Design a clamp that holds a KF25 flange against a port in the flat front of a pump's base. Users remove it on site, often with a long tube attached, so it has to go on from the side.

The origin is the port's axis on the base's face. A centring ring holds the flange's sealing face 3.9 mm off the base. The flange is 40 mm across; its rim is 3 mm thick, and its back slopes at 15°. Tubes behind it measure up to 28 mm. The base has three M4 threads, 12 mm deep, at 24 mm radius: 60°, 180° and 300° from the rightward direction.

Allow 1 kN to close the O-ring. The base ends 31 mm to the left and 28 mm above; a panel begins 34 mm below. Indoor air, frequent handling. 1,000 a year.

A horseshoe fits between the screws: its mouth opens to the right, where no thread stands. The slot is 29 mm wide and passes a 28 mm tube.

At 1,000 a year a pressing die is hard to justify. The outline is laser-cut from 10 mm stainless 304 plate, which stands handling without paint, and one milling cut makes the seat. Two plain parallel sides let a vise hold it.

The seat is a pocket of 20.5 mm radius with a 15° cone for a roof, matching the flange's back. It sits 0.33 mm lower than the closed flange, so the flange is pressed home before the plate touches the base. Pocket, flange and centring ring may each be 0.1 mm off, which leaves 0.03 mm at worst; with a pocket 0.3 mm deeper, the plate could land with the flange still 0.27 mm short. The closed clamp therefore stands 0.03 to 0.63 mm off the base, and that gap isn't to be screwed shut.

The lip reaches in to 16 mm radius and is 3.6 mm thick at its root. With 1 kN at its very edge, 4.5 mm out, over about 90 mm of root, bending is 4,500/(90 × 3.56²/6) = 24 MPa. As the plate stays off the base, the lip takes the screws' whole pull. They are tightened to 0.5 N·m, about 0.5/(0.2 × 0.004) = 625 N each: 1.9 kN together, or 44 MPa. The slanted flanks are weaker: the screws pull about 6 mm outside the middle of the flange's slope, and beside the pocket a flank is only 2.7 mm wide behind its teeth. That makes about 625 × 6/(2.7 × 10²/6) = 83 MPa. Twice that torque gives 170 MPa, still under the 205 MPa at which 304 may yield, but 2 N·m, which M4 screws often get, would bend the flanks. So the screws need a torque key.

Three 4.5 mm holes take the screws. The slanted flanks are toothed, and two small holes sit at the closed end.

CAD program (build123d, mm):

```python
"""Backing yoke."""

from math import cos, radians, sin, tan
from build123d import *

PINCH = 0.33  # more than pocket, flange and centring ring can be off together, 3 x 0.1


class Port:
    """The KF25 port."""
    flange, slot, screw_r = 40, 29, 48 / 2  # the slot passes the largest standard tube, 28


BACKING = Port()
KF_RIM = 3
KF_TAPER = 15
KF_WEB = 3.9
YOKE_T = 10
YOKE_LAP = 4
YOKE_TEETH = 3.5
YOKE_EYE_D = 2.5
CUT = Mode.SUBTRACT


def polar(r, angle):
    return r * cos(radians(angle)), r * sin(radians(angle))


def circle_of(r, count, start=0):
    return [polar(r, start + 360 * i / count) for i in range(count)]


def section(outside, inside):
    """Half section of a turned piece, between two contours that both rise."""
    with BuildSketch(Plane.XZ) as sketch:
        Polygon(*outside, *reversed(inside), align=None)
    return sketch.sketch


def kf_back(port, r):
    """Thickness of a KF flange at the radius r."""
    return KF_RIM + (port.flange / 2 - r) * tan(radians(KF_TAPER))


def yoke_outline(port):
    """A horseshoe that opens toward +x, toothed along its slanted flanks."""
    x, y = polar(port.screw_r, 60)
    a, b = Vector(-5, y + 5.5), Vector(-port.screw_r - 5.5, 8)
    count, notch = round((b - a).length / YOKE_TEETH), Vector(0, 0, 0.8).cross((b - a).normalized())
    teeth = [a + (b - a) * (i + along) / count + notch * deep for i in range(count) for along, deep in ((0, 0), (0.5, 0), (0.75, 1))]
    half = [(x + 5.5, y + 3), (x + 3, y + 5.5)] + [(p.X, p.Y) for p in teeth + [b]]  # plain sides for the vise
    with BuildSketch() as sketch:
        Polygon(*half, *[(u, -v) for u, v in reversed(half)], align=None)
        Circle(port.flange / 2 - YOKE_LAP, mode=CUT)
        Rectangle(port.flange, port.slot, align=(Align.MIN, Align.CENTER), mode=CUT)
    return sketch.sketch


def yoke_seat(port):
    """The cone that draws the flange onto its centring ring."""
    return [(r, KF_WEB + kf_back(port, r) - PINCH) for r in (port.flange / 2 + 0.5, port.flange / 2 - YOKE_LAP - 1)]


def yoke_eyes(port):
    return [(-port.screw_r - 2.5, y) for y in (-6.5, 6.5)]


port = BACKING

rim, lip = yoke_seat(port)
with BuildPart() as yoke:
    extrude(yoke_outline(port), YOKE_T)
    revolve(section([(rim[0], 0), rim], [(lip[0], 0), lip]), mode=CUT)
    with Locations(*circle_of(port.screw_r, 3, 60)):
        Hole(2.25)
    with Locations(*yoke_eyes(port)):
        Hole(YOKE_EYE_D / 2)

result = yoke.part
```
